The outgoing conductor of each breaker pole links the overload bimetal with the customer's wire. Lengths run from the arc rail's end towards the wire entry, heights from the rail's top face, and widths from the bar's support in the base; the cover's support is at 19.1.

- Arc rail: joined from below, length -9 to 0.
- Overload bimetal: its foot, width 0 to 6, is joined on top there and brings 35 A. A bypass lead joins the upright's back at height 12.
- Clamp spring: its foot is joined to an upright face at length 2.6, height 12.6 to 19.
- Wire, up to 5.1 mm across: enters at width 12.9. The spring presses it upwards with 40 N at length 8.8, against a face at height 45.3.
- A slider stops against the bar's end, at length 11.6.
- The bimetal's M2 set screw is fitted and turned through the bar, at height 39.7, width 3.
- Shell ribs with slots 1.4 mm wide steady the upright, centred at length 2.
- 300,000 a year.

The bar is a Z of copper strip, 1.2 mm thick and 19 mm wide. The foot takes the rail below and the bimetal above, the upright rises between the shells' ribs, and the top leg reaches out over the wire.

The full width is needed because the bimetal stands at one edge and the wire lies towards the other. At 35 A it gives 35 / 22.8 = 1.5 A/mm², so the bar adds little heat beside the bimetal.

The clamp spring is soldered to the upright and presses the wire against the top leg. Its force therefore closes within the metal, and no plastic can creep under it. The weakest place is the 3 mm hole for the set screw: 40 N x 6.8 mm over a modulus of 16 x 1.2² / 6 = 3.8 mm³ makes about 70 MPa, low for cold-rolled copper.

The bar is stamped and bent in one die, then tinned, so that the face under the wire doesn't oxidise.

The model, in FreeCAD:

```python
"""Terminal bar. Lengths run along x from 87.5, heights along y from 24, widths along z from 4."""

import FreeCAD as App
import Part
from FreeCAD import Vector

POLE = 27
TRIP_BAR_Y = (62.2, 65.2)
OUTLET = dict(path=[(78.5, 24.6), (89.5, 24.6), (89.5, 69.9), (99.1, 69.9)], thick=1.2, radius=1.2, z=(4, POLE - 4))
SCREW_AT = (sum(TRIP_BAR_Y) / 2, 7)
KEY_HOLE = 3


def outline(corners):
    """Closed face from (x, y, radius) corners; the rounded ones are right angles."""
    points = [Vector(cx, cy, 0) for cx, cy, r in corners]
    edges = []
    last = points[-1]
    for i, (cx, cy, r) in enumerate(corners):
        p = points[i]
        if r == 0:
            edges.append(Part.LineSegment(last, p).toShape())
            last = p
            continue
        start = p + (points[i - 1] - p).normalize() * r
        end = p + (points[(i + 1) % len(points)] - p).normalize() * r
        centre = start + end - p
        middle = centre + (p - centre).normalize() * r
        edges.append(Part.LineSegment(last, start).toShape())
        edges.append(Part.Arc(start, middle, end).toShape())
        last = end
    return Part.Face(Part.Wire(edges))


def strip(path, thick, radius, z):
    """Upright strip along a path with two bends; radius is on the inside of the bends."""
    (x0, y0), (x1, _), (_, y1), (x2, _) = path
    h = thick / 2
    face = outline([
        (x0, y0 - h, 0),
        (x1 + h, y0 - h, radius + thick),
        (x1 + h, y1 - h, radius),
        (x2, y1 - h, 0),
        (x2, y1 + h, 0),
        (x1 - h, y1 + h, radius + thick),
        (x1 - h, y0 + h, radius),
        (x0, y0 + h, 0),
    ])
    face.translate(Vector(0, 0, z[0]))
    return face.extrude(Vector(0, 0, z[1] - z[0]))


x = OUTLET["path"][1][0]
terminal = strip(**OUTLET)
# for the set screw and its key
terminal = terminal.cut(Part.makeCylinder(KEY_HOLE / 2, 4, Vector(x - 2, *SCREW_AT), Vector(1, 0, 0)))

result = terminal
Part.show(result)
```
